- Purpose: catch the upper rear run of a robot's rubber belt when it sags or bounces, without wearing it.
- Datum: the belt's inner face when taut, and the outer face of the frame plate that carries the rail.
- Run: straight for 410 between two wheels. It starts at the front one, 114 across; the rear one is 160 across. The rims of both stand in the rail's plane.
- Fixing points: two M6 threads in the plate, 88 and 270 from the run's start, 32 below the belt.
- Belt: reaches 32 outboard of the plate's face. It has 14 deep lugs whose flank runs 0.3 inboard of that face and wanders 2.5 sideways.
- A side plate stands 60 outboard.
- Load: the belt's own weight, about 8 N, plus bounce. Belt speed 1.3 m/s.
- Mud, −10 to 45 °C.
- 80 a year, left and right.

The load is tiny; friction and wear decide. Acetal slides well on rubber when wet and doesn't swell much. I rout the rail from 19.05 mm sheet, which needs no tool of its own.

Its top lies 5 mm below the taut belt, so it touches only when the belt sags. It is 242 mm long, with both ends ramped down 8 mm over 30 mm and well rounded, so that the belt's inner face isn't caught in either direction.

The lugs can wander 2.2 mm past the plate's face, into the rail. A rebate 5 mm wide and 16 mm deep along the inner top edge clears them, even with the belt resting on the rail and the lugs 14 mm down. A land 14 mm wide remains.

The lugs mustn't be caught at the ends either. If the rebate's floor ended square, 16 mm below the top, a lug that has wandered outboard would strike it once the belt dips more than 2 mm below the top there, while the ramp is meant for 8 mm. So the floor is ramped and rounded like the top, from 16 mm down to 24 mm over the last 30 mm at both ends.

The screw holes sit 27 mm below the top, under the rebate. The ends are alike, so the same rail turned round fits the other side.

The model, in build123d:

```python
"""Slide rail. y = 0 is its top, 5 below the taut belt; z = SLAB lies on the frame plate and z = 0 faces outboard."""

from build123d import *

SLAB = 19.05
CLEAR = {2.5: 2.9, 3: 3.4, 4: 4.5, 5: 5.5, 6: 6.6, 8: 9, 10: 11}  # clearance holes
RAIL_L = 242
RAIL_H = 37
RAIL_SCREW_IN = 30
RAIL_SCREW_DOWN = 27
RAIL_SCREWS = (RAIL_SCREW_IN, RAIL_L - RAIL_SCREW_IN)
RAIL_REBATE = (5, 16)  # wide and deep: the lane of the belt's lugs
CUT = Mode.SUBTRACT


def holes(d, points):
    """Round holes in a sketch."""
    with Locations(*points):
        Circle(d / 2, mode=CUT)


def round_corners(builder, points):
    """Fillets a sketch's corners that are given as (x, y, radius)."""
    for x, y, r in points:
        if r:
            fillet(builder.vertices().sort_by_distance((x, y, 0))[0], r)


def outline(points):
    """A sketch through (x, y, corner radius)."""
    with BuildSketch(mode=Mode.PRIVATE) as shape:
        Polygon(*[p[:2] for p in points], align=None)
        round_corners(shape, points)
    return shape.sketch


with BuildPart() as rail:
    wide, deep = RAIL_REBATE
    # Two layers: the one on the plate is lower by the rebate, whose floor so has the top's ramps and catches no lug
    for z, t, down in ((0, SLAB - wide, 0), (SLAB - wide, wide, deep)):
        with BuildSketch(Plane.XY.offset(z)):
            add(outline([(0, -RAIL_H, 3), (RAIL_L, -RAIL_H, 3), (RAIL_L, -down - 8, 3), (RAIL_L - 30, -down, 40), (30, -down, 40), (0, -down - 8, 3)]))
            holes(CLEAR[6], [(u, -RAIL_SCREW_DOWN) for u in RAIL_SCREWS])
        extrude(amount=t)

result = rail.part
```
